This is the right-hand upright of a stacker's moving mast stage. Datum: truck centre line and floor, y from the steering axis toward the forks, mast lowered.

Inside it run the carriage's two rollers, 95.5 mm in diameter, on y = 194, between x = 303.5 and 325.5. Their thrust pads end at x = 331.5 and need 0.5 mm of play. The rollers are 460 mm apart and press with 10 kN each at full load, 13.5 kN if the relief valve opens.

On its outer side it carries two roller stubs with 24.8 mm spigots, 10 mm long, at y = 190 and heights of 115 and 595 mm. Cross ties 604 mm long join it to its partner.

Room: x = 298 to 348, y = 130 to 265. It rests on a foot at 55 mm and ends level with the top tie, at 1,545 mm. Yearly need: 300.

The rollers need two parallel tracks and a web for the side thrust, all straight over 1.5 m. A mast profile has that shape already, so I saw it to 1,490 mm and only drill it. A welded channel would need straightening and machining.

The section is 120 x 42 mm and 12 mm thick throughout. It leaves 96 mm between the flanges for the 95.5 mm rollers. A roller presses 17.5 mm from the web; spread at 45 degrees over 35 mm of flange, 13.5 kN gives about 280 MPa. That calls for S355. The whole section is less critical: 13.5 kN x 460 mm is 6.2 kN m, or 97 MPa.

Two 25 mm holes in the web take the stubs' spigots before welding. They lie 4 mm off the profile's middle, because the outer rollers run at y = 190 and this channel is centred on 194.

CAD program (build123d, mm):

```python
"""Inner channel right. Its origin lies on the web's outer face, at mid-width and at the foot: x = 344, y = 194, z = 55 from the truck's datum."""

from build123d import *

LEFT = (-1, 0, 0)
LOW = (Align.CENTER, Align.CENTER, Align.MIN)
BODY_BACK = 130
SKIRT_Z = 35
HEAVY_T = 20
MAST_TOP = 1545
MAST_Z = SKIRT_Z + HEAVY_T
CHANNEL_W, CHANNEL_H, CHANNEL_T, STAGE_GAP = 120, 42, 12, 4
OUTER_Y = BODY_BACK + CHANNEL_W / 2
INNER_Y = OUTER_Y + STAGE_GAP
STUB_HOLE = 25
MAST_ROLLER_Z = (115, 595)


def seat(point, way, x_dir=None):
    """A place at the point whose z runs the given way."""
    return Plane(point, x_dir=x_dir, z_dir=way).location


def window(x0, x1, y0, y1, radius=0, mode=Mode.ADD):
    """A rectangle in the open sketch, by its edges."""
    with Locations(((x0 + x1) / 2, (y0 + y1) / 2)):
        RectangleRounded(abs(x1 - x0), abs(y1 - y0), radius, mode=mode) if radius else Rectangle(abs(x1 - x0), abs(y1 - y0), mode=mode)


def boss(diameter, start, way, length, mode=Mode.ADD):
    """A round boss on the open part."""
    with Locations(seat(start, way)):
        Cylinder(diameter / 2, length, align=LOW, mode=mode)


def bore(diameter, start, way, depth):
    boss(diameter, start, way, depth, Mode.SUBTRACT)


def channel_section():
    """The mast profile: its back on x = 0, its flanges toward -x."""
    with BuildSketch() as section:
        window(-CHANNEL_H, 0, -CHANNEL_W / 2, CHANNEL_W / 2)
        window(-CHANNEL_H, -CHANNEL_T, CHANNEL_T - CHANNEL_W / 2, CHANNEL_W / 2 - CHANNEL_T, mode=Mode.SUBTRACT)
    return section.sketch


side = 1

with BuildPart() as channel:
    extrude(channel_section(), MAST_TOP - MAST_Z)
    for z in MAST_ROLLER_Z:
        bore(STUB_HOLE, (0, OUTER_Y - INNER_Y, z - MAST_Z), LEFT, CHANNEL_T)
    if side < 0:
        mirror(about=Plane.YZ, mode=Mode.REPLACE)

result = channel.part
```
